The camera head of an outdoor robot is a metal case, closed on top by a flat-bottomed hood. This gasket seals the joint between them.

- Case rim: 79 × 95 mm outside. The walls are 2.5 mm thick on the long sides and 6 mm on the short ones; the opening's corners have a radius of 8.5 mm.
- Four M2.5 screws pass through the joint on a 72.6 × 82 mm grid, 3.2 mm in from the long sides and 6.5 mm from the short ones.
- The closed joint is 0.7 mm high.
- Nothing inside the case reaches the rim, and no cable crosses the joint.
- It must keep out rain and survive being opened for service.
- The small screws should close it with little force.
- Yearly need: 400.

Along the long sides the seal has only 2.5 mm of wall to sit on. A frame that narrow would stretch and slip while the hood goes on. As nothing passes through the opening, the gasket is a full sheet of 79 × 95 mm, which keeps its shape and covers the opening too.

It is closed-cell EPDM foam, 1 mm thick, squeezed to 0.7. At about 0.05 MPa on some 1,400 mm² of rim that takes 70 N, or 18 N a screw, so M2.5 screws close it easily.

The sheet is cut by laser, so it needs no tool at this volume. Four 2.9 mm holes let the screws through and locate the sheet while the hood is fitted. The outer corners have a radius of 1 mm.

The model, in build123d:

```python
"""Hood gasket. It lies on the case's rim at z = 0; the origin is on the axis about which the head pans, 58 mm from one long side and 50 mm from one short side."""

from build123d import *

def inset(ends, by):
    return (ends[0] + by, ends[1] - by)


CLEAR = {2: 2.4, 2.5: 2.9, 3: 3.4, 4: 4.5, 5: 5.5, 6: 6.6}  # ISO 273 clearance holes
GASKET_T = 1
HEAD_X = (-58, 21)
HEAD_Y = (-50, 45)
HOOD_SCREWS = [(x, y) for x in inset(HEAD_X, 3.2) for y in inset(HEAD_Y, 6.5)]
CUT = Mode.SUBTRACT
HANGING = (Align.CENTER, Align.CENTER, Align.MAX)


def pad(sketch, start, end, plane=Plane.XY, mode=Mode.ADD, taper=0):
    """Extrudes a sketch between two offsets of a plane."""
    extrude(plane.offset(start) * sketch, abs(end - start), dir=plane.z_dir * (end - start), taper=taper, mode=mode)


def rectangle(u, v, radius=0):
    with BuildSketch() as sketch:
        with Locations((sum(u) / 2, sum(v) / 2)):
            Rectangle(abs(u[1] - u[0]), abs(v[1] - v[0]))
        if radius:
            fillet(sketch.vertices(), radius)
    return sketch.sketch


def holes(plane, points, d, depth, sink=0):
    """Holes from a plane, against its normal (along it if the depth is negative), with a 90 degree countersink."""
    with Locations(*[plane.location * Location((*point, 0), (180 * (depth < 0), 0, 0)) for point in points]):
        Cylinder(d / 2, abs(depth), align=HANGING, mode=CUT)
        if sink:
            Cone(d / 2, sink / 2, (sink - d) / 2, align=HANGING, mode=CUT)


sketch = rectangle(HEAD_X, HEAD_Y, 1)
screws = HOOD_SCREWS
t = GASKET_T

with BuildPart() as lid:
    pad(sketch, 0, t)
    holes(Plane.XY.offset(t), screws, CLEAR[2.5], t)

result = lid.part
```
